The propeller motor of our bait boat must stay in line with its shaft, yet lift straight out for repair. Design what holds it; 6,000 a year.

Datum: the shaft's axis, with distances aft from the motor's face. The motor is 36 mm across and has a 13 mm pilot and two M3 holes, 25 mm apart on a level line. With its heat sink it weighs 0.26 kg and overhangs forward by 57 mm. It stalls at 0.19 N m and gets hot.

Four hull bosses for 2.9 mm tapping screws stand 19 and 40 mm aft, 16 mm to either side, with their tops 15 mm below the axis. The stern tube, 10 mm across, ends 37 mm aft and rests on a saddle 43 mm aft; its nut ends 50.5 mm aft. Half of a 13 mm Oldham coupling, from 35 to 17 mm aft, is already in place when motor and holder come down from above; its cross has room for 0.4 mm of offset. The inside is damp.

Alignment decides this part, since the loads are small: 0.26 kg some 30 mm out makes 77 N mm, and a stall makes 190 N mm, or 6 N on screws 32 mm apart. Glass-filled nylon stays stiff beside a hot motor, and one moulding ties motor and tube together.

The base is 48 x 48 mm and 3 mm thick, on the four bosses. It ends at the motor's face, because the motor hangs 3 mm below the boss tops. A slot 14.4 mm wide lets it pass down over the 13 mm coupling.

Over the saddle stands a 3.5 mm bridge with an arch of 5.05 mm radius. It comes down over the tube with 0.05 mm of room, so the tube sets the bracket's place across at that point. The bosses set its height, and the screws its angle: in their 3.2 mm holes it can swing 0.4 degrees before they are tight, which puts the motor's face up to 0.23 mm off line. The pilot's play adds 0.08 mm, and the coupling takes these 0.31 mm.

The motor's plate is 3 mm thick, with a 13.15 mm pilot hole and shallow seats for the screw heads. Two gussets reach 10 mm back from it and rise 6 mm above the axis, outside the coupling's way.

The model, in build123d:

```python
"""Motor bracket.

X points forward and Z up; the shaft's axis lies at y = 0, z = 31, and the motor's face at x = 160."""

import math
from build123d import *

WALL = 3
SHAFT_Z = 31
TUBE_D = 10
MOTOR_X = 160
MOTOR_PILOT = 13
MOTOR_HOLES = 25
BRACKET_Z, BRACKET_X, BRACKET_HALF, BRACKET_SEAT, BRACKET_SCREWS = 16, 112, 24, 2.7, [(x, y) for x in (120, 141) for y in (-16, 16)]
BRIDGE_X = 115
BRIDGE_T = 3.5
BRACKET_SLOT = (146, 7.2)
CLEAR = {2.2: 2.4, 2.9: 3.2, 4.2: 4.5}
SIDES = (1, -1)


def sin(a):
    return math.sin(math.radians(a))


def cos(a):
    return math.cos(math.radians(a))


def tan(a):
    return math.tan(math.radians(a))


def panel(z, length, width, corner, x=0, y=0):
    face = Face.make_rect(length, width)
    return Pos(x, y, z) * face.fillet_2d(corner, face.vertices())


def pin(d, z0, z1):
    return Solid.make_cylinder(d / 2, abs(z1 - z0), Plane((0, 0, min(z0, z1))))


def rod(d, x0, x1, y=0, z=0, d1=None):
    """A cylinder or cone along X."""
    plane = Plane((x0, y, z), x_dir=(0, 1, 0), z_dir=(x1 - x0, 0, 0))
    return Solid.make_cone(d / 2, d1 / 2, abs(x1 - x0), plane) if d1 else Solid.make_cylinder(d / 2, abs(x1 - x0), plane)


def arch(x, z, radius):
    """An arch about the shaft's axis, with its sides leaning out down to z."""
    foot = radius / cos(2) + (SHAFT_Z - z) * tan(2)
    spring = [(x, side * radius * cos(2), SHAFT_Z + radius * sin(2)) for side in SIDES]
    with BuildLine() as line:
        ThreePointArc(spring[0], (x, 0, SHAFT_Z + radius), spring[1])
        Polyline(spring[1], (x, -foot, z), (x, foot, z), spring[0])
    return Face(Wire(line.edges()))


def bracket_way():
    """The slot by which the bracket comes down over the stern tube and the coupling."""
    tube = Solid.extrude(arch(BRACKET_X - 1, BRACKET_Z - 1, TUBE_D / 2 + 0.05), (BRIDGE_X + BRIDGE_T + 4 - BRACKET_X, 0, 0))
    start, (end, half) = BRIDGE_X + BRIDGE_T + 2, BRACKET_SLOT
    return tube + Solid.extrude(panel(BRACKET_Z - 1, end - start, 2 * half, 1, (start + end) / 2), (0, 0, WALL + 2))


top, face_x = BRACKET_Z + WALL, MOTOR_X - WALL

def upright(x0, x1, half, rise, z, lean):
    with BuildPart() as wall:
        loft([Pos((x0 + x1) / 2, 0, height) * Face.make_rect(x1 - x0 + 2 * grow, 2 * (half + grow * 4)) for height, grow in ((z, lean), (SHAFT_Z + rise, -lean))], ruled=True)
        chamfer(wall.edges().filter_by(Axis.X).group_by(Axis.Z)[-1], 4)
    return wall.part

with BuildPart() as bracket:
    extrude(panel(BRACKET_Z, MOTOR_X - BRACKET_X, 2 * BRACKET_HALF, 1, (MOTOR_X + BRACKET_X) / 2), amount=WALL)
    add(upright(face_x, MOTOR_X + 1, 19, 12, top - 1, 0.2))
    add(upright(BRIDGE_X, BRIDGE_X + BRIDGE_T, 8.4, 9, top - 1, 0.2))
    # Gussets
    for side in SIDES:
        loft([Pos(x, side * (BRACKET_HALF - 6), z) * Face.make_rect(length, t) for x, z, length, t in ((face_x - 4.5, top - 1, 11, 2), (face_x, SHAFT_Z + 6, 2, 1.5))], ruled=True)
    split(bisect_by=Plane.YZ.offset(MOTOR_X), keep=Keep.BOTTOM)
    add(bracket_way(), mode=Mode.SUBTRACT)
    add(rod(MOTOR_PILOT + 0.15, face_x - 1, MOTOR_X + 1, z=SHAFT_Z), mode=Mode.SUBTRACT)
    for side in SIDES:
        add(rod(6.2, face_x - 1, MOTOR_X - BRACKET_SEAT, side * MOTOR_HOLES / 2, SHAFT_Z), mode=Mode.SUBTRACT)
        add(rod(3.3, face_x - 1, MOTOR_X + 1, side * MOTOR_HOLES / 2, SHAFT_Z), mode=Mode.SUBTRACT)
    with Locations(*BRACKET_SCREWS):
        add(pin(CLEAR[2.9], BRACKET_Z - 1, top + 0.1), mode=Mode.SUBTRACT)

result = bracket.part
```
